Under the power board of a mains heater lies an earthed steel floor. This part keeps the two electrically apart if a wire end, a solder tail or a loose screw gets between them.

Positions are from the middle of the board, which measures 236 x 148 mm; x points to the rear.

- Six round standoffs, 4.2 across, pass through at x -112, 23 and 96, y ±68.
- Four threaded collars, 5.2 across, rise from the floor at x 110, y ±39 and ±67. The earthed screws in them end up to 5.1 above the floor.
- The floor is flat to y ±81 and ends at x 122.5; more collars stand at x -141.
- The board's underside is 8.8 above the floor.
- Four 10 mm rubber buffers, 5 high, are stuck on top, under screw heads that hang 3.1 below the board.
- Voltage: up to 700 V in use, 3 kV in test.
- Yearly need: 3,000.

I need a tough film that lies flat and can't be scraped through by a screw. Polyester, PET, does this at 0.5 mm: its strength is far above the 3 kV test, and it is stiff enough to be dropped over six standoffs in one move. With the 5 mm buffers on it, 0.2 mm remains below the screw heads, so the buffers catch the board only when the unit is knocked.

The sheet is 242 x 156 mm with 3 mm corners. It reaches past the board by 3 mm at the ends and 4 mm at the sides, and stays on the flat of the floor.

The holes are 5 mm for the standoffs, close enough to locate the sheet, and 8 mm for the collars, which needn't locate anything. The collars' screws stand bare in these, up to 3.7 mm below the board, so its underside must carry no live copper or solder over them. The outline and all ten holes are cut in one stroke of a steel-rule die.

The part in CadQuery (millimetres):

```python
"""Insulating sheet."""

import cadquery as cq

SIDES = (-1, 1)
CASE_L = 283
FOOT_IN = 16
FOOT_Y = 67
SOLE_SCREW_Y = 48, 39  # front, rear
FEET = [(x, s * FOOT_Y) for x in (FOOT_IN, CASE_L - FOOT_IN) for s in SIDES]
SOLE_SCREWS = [(x, s * y) for x, y in zip((FOOT_IN, CASE_L - FOOT_IN), SOLE_SCREW_Y) for s in SIDES]
LINER_T = 0.5
POWER_X = 149
POWER_L = 220
POWER_W = 148
POWER_TAIL = 16  # the board runs on so far to the rear, for the output's tabs
POWER_HOLES = [(x, s * 68) for x in (-104, 31, 104) for s in SIDES]
LINER, LINER_X = (POWER_L + POWER_TAIL + 6, POWER_W + 8, 3), POWER_X + POWER_TAIL / 2  # long, wide, corner radius
LINER_HOLES = [(x - POWER_TAIL / 2, y, 5) for x, y in POWER_HOLES] + [(x - LINER_X, y, 8) for x, y in FEET + SOLE_SCREWS if x > POWER_X]  # x, y, d: round standoffs and collars

length, width, radius = LINER
sheet = (
    cq.Workplane("XY")
    .box(length, width, LINER_T, centered=(True, True, False))
    .edges("|Z")
    .fillet(radius)
)
for x, y, d in LINER_HOLES:
    sheet = sheet.cut(cq.Workplane("XY").center(x, y).circle(d / 2).extrude(LINER_T))

result = sheet
```
